This piece hangs a robot's left thigh on the hip's turning output. x is forward, y outward, z up; z = 0 is the output's face.

- Output: axis at x 0, y 10; spigot 28 × 2, eight M5 on 45 from 22.5°, 4 mm dowel 22.5 ahead of the axis.
- Thigh: two shells with 7 mm side walls, inner faces at y ±31, top edges at z −9. Each is held by two shoulder screws (6 × 12, M5 × 9.5) at x −61 and 37, z −16.
- A 9 mm cable comes down the output's middle and leaves rearward at y 5, z −23, through a grommet for a 15 mm hole.
- A crank sweeps a 58 mm radius about x −12, z −86.
- Loads: 340 N m about y, 175 N m about x, 105 N m about z, 1 kN upward.
- Dry rooms; 50 a year.

The cap has to pass 340 N m from a flat output into two upright walls. I mill it from one block of 7075-T6: a 9 mm plate under the output, with two cross ribs, each 11 thick, that fill the 62 mm between the shells.

The shoulder screws fit reamed holes in the ribs, so they take the load in shear and not by friction. Over the 98 mm between the ribs, 340 N m makes 3.5 kN, or 1.7 kN on each of a rib's two screws. The 175 N m, over the 69 mm between the walls, add 1.3 kN, and the upward 1 kN, shared by four screws, 0.25 kN: 3.25 kN upright. The 105 N m, over the same 69 mm, push each screw fore or aft with 0.76 kN. Together that is 3.3 kN, or 118 MPa in a 6 mm shoulder.

The M5 output screws come from below, with their heads sunk 5.3 mm into the plate. The rear rib reaches down to z −33, to surround the cable's 15 mm hole. Its lower corner is still 69 mm from the crank's axis, 11 clear of the sweep. The front rib has no cable and stops at z −24.

The part in CadQuery (millimetres):

```python
"""Left thigh cap. Bolted to the hip yaw output; both halves are screwed to its ribs."""

import math
import cadquery as cq

LEAD = 0.5  # lead-in chamfer
SINK = 0.3  # a cap head lies this far under its face

# ISO 7379 shoulder screw
shoulder_d, shoulder_length = 6, 12
m, pitch, thread = 5, 0.8, 9.5

# hip yaw output
out_count, out_m, out_circle = 8, 5, 45
out_hole, out_head = 5.5, 9.5
dowel, spigot = 4, 28

# thigh
inset, half, plate, top = 10, 38, 7, -9
ends, ribs, rib = (-72, 50), (-61, 37), (11, -33)
screw_z = -16
cable, grommet = (5, -23), 15

floor = half - plate
fitted = shoulder_length - plate + 0.5
x0, x1 = ends[0], ends[1] - 2

part = (
    cq.Workplane("XY", origin=((x0 + x1) / 2, 0, top))
    .rect(x1 - x0, 2 * (half - 1))
    .extrude(-top)
    .edges("|Z and <X")
    .fillet(6)
    .edges("|Z and >X")
    .fillet(14)
)
for x, foot in zip(ribs, (rib[1], screw_z - 8)):
    part = part.union(
        cq.Workplane("XY", origin=(x, 0, foot)).rect(rib[0], 2 * floor).extrude(top - foot)
    )

# The face that a unit's output is bolted to: pilot, dowel and sunk screws.
part = (
    part.copyWorkplane(cq.Workplane("XY", origin=(0, inset, 0)))
    .pushPoints([(0, 0)])
    .cskHole(spigot, spigot + 2 * LEAD, 90)
    .copyWorkplane(cq.Workplane("XY", origin=(0, inset, 0)))
    .pushPoints([(out_circle / 2, 0)])
    .hole(dowel)
    .copyWorkplane(cq.Workplane(cq.Plane((0, inset, top), (1, 0, 0), (0, 0, -1))))
    .polarArray(out_circle / 2, 180 / out_count, 360, out_count)
    .cboreHole(out_hole, out_head, out_m + SINK)
)

# The leg's cable leaves through the rear rib, over all that the crank sweeps.
part = part.cut(
    cq.Workplane("YZ", origin=(ribs[0] - rib[0] / 2, 0, 0))
    .center(*cable)
    .circle(grommet / 2)
    .extrude(rib[0])
)

# Fitted shoulders, in reamed holes, take the hip's torques in shear.
# A blind thread has the tap drill's hole and point under it.
core = round(m - pitch + 0.01, 1)
shoulder_end = floor - fitted
thread_end = shoulder_end - thread - 1
core_end = thread_end - 2 * pitch
point = core_end - core / 2 / math.tan(math.radians(70))
for x in ribs:
    screw = (
        cq.Workplane("XY", origin=(x, 0, screw_z))
        .polyline(
            [
                (0, floor),
                (shoulder_d / 2, floor),
                (shoulder_d / 2, shoulder_end),
                (m / 2, shoulder_end),
                (m / 2, thread_end),
                (core / 2, thread_end),
                (core / 2, core_end),
                (0, point),
            ]
        )
        .close()
        .revolve(360, (0, 0), (0, 1))
    )
    part = part.cut(screw).cut(screw.mirror("XZ"))

result = part
```
